300 a year: a landing bar that steadies a 2.5 kg quadcopter sideways. All distances are from the craft's centre.

The bar lies on a flat plate 12 mm above the floor, in an opening 23 mm wide fore and aft. M3 screws come up through the plate 23.5 mm to each side, and their ends stand 11 mm above it. The tips also pin a side cover that starts 5.4 mm above the plate, but the bar must stay tight with the cover off.

A soft foot pushes onto each end. Its socket is 6.1 x 2.9 mm and 10 mm deep, and bottoms at 58 mm. Two beads in its side walls, 1.5 mm in radius and 0.4 mm high, sit at 53.5 mm. The foot meets the floor at 59.7 mm, and a bad landing puts 50 N on one.

The sockets want a bar end slightly larger than themselves, so I rout the bar from 3 mm phenolic laminate with ends 6.2 mm wide. Notches 0.4 mm deep take the beads.

The bar is 116 mm long. It is 19 mm wide out to 28 mm and tapers straight from there to 6.2 mm at 46 mm, because the bending moment grows towards the screws and each screw needs a hole. The holes are 4.2 mm, for M3 press nuts on top. They stand 2.4 mm high, so they fill the space up to the cover and hold the bar without it.

The weakest section is at the screw's axis, with 14.8 mm of laminate left. There 50 × 36.2 / (14.8 × 3² / 6) = 82 MPa, about a third below the limit of about 120 MPa. A bar that narrowed from 20 mm out, to 9.4 mm wide at 28 mm, would have only 9.9 mm left 1 mm outside the axis: 50 × 35.2 / (9.9 × 3² / 6) = 119 MPa. Laminate varies by more than that 1%, so such a bar would be too weak for a bad landing. I still want a drop test.

The part in build123d (millimetres):

```python
"""Crossbar."""

from build123d import *

PLATE_T = 3
PRESS_NUT_HOLE = 4.2
LEG_SCREW_X = 23.5
CROSSBAR_X, CROSSBAR_W = 58, 6.2
CROSSBAR_FLARE = [(28, 9.5, 6)]  # full width past the press nuts, where it bends most; it tapers from here to the feet
FOOT_X = 48
FOOT_BEAD_X, FOOT_BEAD_R, FOOT_BEAD_H = 53.5, 1.5, 0.4  # two beads in the foot sit in notches of the crossbar
QUADRANTS = [(1, 1), (-1, 1), (-1, -1), (1, -1)]


def four(x, y):
    return [(sx * x, sy * y) for sx, sy in QUADRANTS]


def outline(corners):
    """A face through corners (x, y, radius), each rounded by its radius."""
    with BuildSketch(mode=Mode.PRIVATE) as face:
        with BuildLine():
            FilletPolyline([c[:2] for c in corners], radius=[c[2] for c in corners], close=True)
        make_face()
    return face.sketch


def about_y(corners):
    return corners + [(-x, y, r) for x, y, r in reversed(corners) if x]


def both_ways(quarter):
    """The whole outline of a quarter that begins on the x axis."""
    rear = about_y(quarter)
    return rear + [(x, -y, r) for x, y, r in reversed(rear) if y]


with BuildPart() as bar:
    extrude(outline(both_ways([(CROSSBAR_X, CROSSBAR_W / 2, 1.2), (FOOT_X - 2, CROSSBAR_W / 2, 10), *CROSSBAR_FLARE])), PLATE_T)
    with Locations(four(FOOT_BEAD_X, CROSSBAR_W / 2 + FOOT_BEAD_R - FOOT_BEAD_H)):
        Hole(FOOT_BEAD_R)
    with Locations((LEG_SCREW_X, 0), (-LEG_SCREW_X, 0)):
        Hole(PRESS_NUT_HOLE / 2)

result = bar.part
```
